- Right-hand side of a shallow desk drawer, seen only when the drawer is open.
- Datum: front end, lower edge.
- Drawer front: its lip covers the side's front end. Behind it, an 8 mm thick tongue starts 6 mm from that end and reaches 4.8 mm into the side.
- Drawer back: 15 mm thick, its front face 427 mm from the datum; it reaches 5 mm in.
- Bottom: a tongue 5 mm thick, its underside 4 mm up, reaches 4.5 mm in.
- Slide rail on the outside: 450 mm long, beginning 4 mm back and centred 21 mm up. 4 mm screws, 48, 240 and 400 mm from its front end, enter 10.8 mm.
- Height: 42 mm, as the front. Width: 20 mm at most.
- Loads: 100 N forward pull; half of a 30 N content.
- 2,000 a year.

Beech suits a side that is seldom seen: it is hard, holds small screws and costs less than the show wood. The board is 454 mm long, so that it backs the whole slide rail.

At 15 mm thick, it keeps 10 mm behind the 5 mm deep housings. The 11.5 mm screw pilots, drilled from outside, stop 3.5 mm short of the inner face.

The front housing is 8.2 mm wide and leaves a 5.8 mm lug at the end, behind which the front's tongue hooks. The pull of 100 N shears the lug over some 210 mm², about 0.5 MPa, before the glue helps. The rear housing is 15.2 mm wide and leaves 12 mm of wood behind the drawer's back.

The groove for the bottom is 5.2 mm wide. Groove and housings all run through, so the router cuts them in straight passes from one face. Each gives 0.2 mm of room for glue.

CAD program (CadQuery, mm):

```python
"""Right drawer side, lying flat with its inner face up: the front end is on x = 0, the lower edge on y = 0, and the length runs toward -x."""

import cadquery as cq

glue_fit = 0.2
notch_h = 45
pilot_d = 2.8
rail_pilot = 11.5
gap = 1.5
front_h = notch_h - 2 * gap
lock_slot = 6
lock_tongue = 8
slide_l = 450
push = 3
slide_xs = (48, 240, 400)
slide_back = push + 1  # behind the front's lip
side_l = slide_back + slide_l
side_t = 15
back_in = 12
housing = 5
side_housings = [(lock_slot - glue_fit, lock_tongue + glue_fit), (side_l - back_in - side_t - glue_fit, side_t + glue_fit)]  # start, width
bottom_t, bottom_rebate = 9, 4
bottom_groove = bottom_t - bottom_rebate + glue_fit


def make_left_drawer_side():
    side = cq.Workplane("XY").box(side_l, front_h, side_t, centered=False)
    for x, wide in side_housings:
        side = side.cut(
            cq.Workplane("XY", origin=(x, 0, side_t - housing))
            .box(wide, front_h, housing, centered=False)
        )
    side = side.cut(
        cq.Workplane("XY", origin=(0, bottom_rebate, side_t - housing))
        .box(side_l, bottom_groove, housing, centered=False)
    )
    pilots = (
        cq.Workplane("XY")
        .pushPoints([(slide_back + x, front_h / 2) for x in slide_xs])
        .circle(pilot_d / 2)
        .extrude(rail_pilot)
    )
    return side.cut(pilots)


result = make_left_drawer_side().mirror("YZ")
```
